A folding table leaf turns on a rod between two rails, which ride on steel slides under the top.

- Datum: middle of the table, underside of the tops; heights run down. This rail stands at x = −229, the other at 229.
- The tops slide over it and must not touch it in any season. Solid wood moves 1.7% across the grain.
- The slides' inner faces are at y = ±332. Their lugs carry the rail at height 76, with 4 mm screws at y = ±280, ±300.
- A plain bush, 12 mm outside with a 14 mm body, sits at y = −155, height 12. Its flange lies on the rail's inner face, x = −218.
- The leaf's pins swing past at x = −212.
- A support bar hangs below on 4 mm screws at y = 117 and 143.
- The leaf weighs about 100 N.
- Two to a table, 4,000 a year.

The load is light, so clearance governs. The rail is 75 mm high and stands 1 mm under the tops. Solid beech would grow 1.28 mm and rub, so the rail is hardwood plywood with its face grain lengthwise.

At 22 mm thick it puts its inner face at x = −218, 6 mm from the passing pins, and holds the whole 14 mm body of the bush. It also leaves the screws 11 mm from each face.

The length of 660 mm leaves 2 mm to the slide at each end.

The bush hole is 12 mm, bored right through. Only 5 mm of wood remains above it, which is acceptable because the leaf's weight bears downward.

Six pilots, 2.8 mm across and 24 mm deep, enter the lower edge: four for the lugs and two for the support. One drilling jig does them all from the same side. Long edges are eased by 1.5 mm.

The part in CadQuery (millimetres):

```python
"""Cross rail, drawn about its own middle: x = 0 here is x = -229 in the table. y and z start from the datum, but z points up, so heights are negative."""

import cadquery as cq

TOP_T = 25
PILOT_D = 2.8
PILOT_LONG = 24
EASE = 1.5
APRON_IN = 377  # inner face of the table's apron, from the middle of the table
RUNNER_H = 76
SIDE_GAP = 2
RUNNER_T = 18
PAD_T = 2
RUNNER_MID = APRON_IN - SIDE_GAP - RUNNER_T / 2
SLIDE_W = 24
SLIDE_GAP = 1
SLIDE_Y = RUNNER_MID - RUNNER_T / 2 - SLIDE_GAP - SLIDE_W / 2
LUG_SCREW_Y = (280, 300)
PIVOT_Y = -155  # middle of the rod that the leaf turns on
PIVOT_Z = TOP_T - (RUNNER_H - PAD_T) / 2  # the folded leaf lies level on the support's felt
RAIL_T = 22
RAIL_GAP = 1
RAIL_H = RUNNER_H - RAIL_GAP
RAIL_L = 2 * (SLIDE_Y - SIDE_GAP) - SLIDE_W
BUSH_D = 12
SUPPORT_Y = 130
SUPPORT_SCREW_Y = 13
SIDES = (-1, 1)

RAIL_HOLES = [(0, s * y) for s in SIDES for y in LUG_SCREW_Y] + [(0, SUPPORT_Y + s * SUPPORT_SCREW_Y) for s in SIDES]

pivot_hole = (
    cq.Workplane("YZ")
    .center(PIVOT_Y, PIVOT_Z)
    .circle(BUSH_D / 2)
    .extrude(RAIL_T, both=True)
)

pilot_holes = (
    cq.Workplane("XY", origin=(0, 0, -RUNNER_H))
    .pushPoints(RAIL_HOLES)
    .circle(PILOT_D / 2)
    .extrude(PILOT_LONG)
)

rail = (
    cq.Workplane("XY", origin=(0, 0, -RUNNER_H))
    .box(RAIL_T, RAIL_L, RAIL_H, centered=(True, True, False))
    .edges("|Y")
    .fillet(EASE)
    .cut(pivot_hole)
    .cut(pilot_holes)
)

result = rail
```
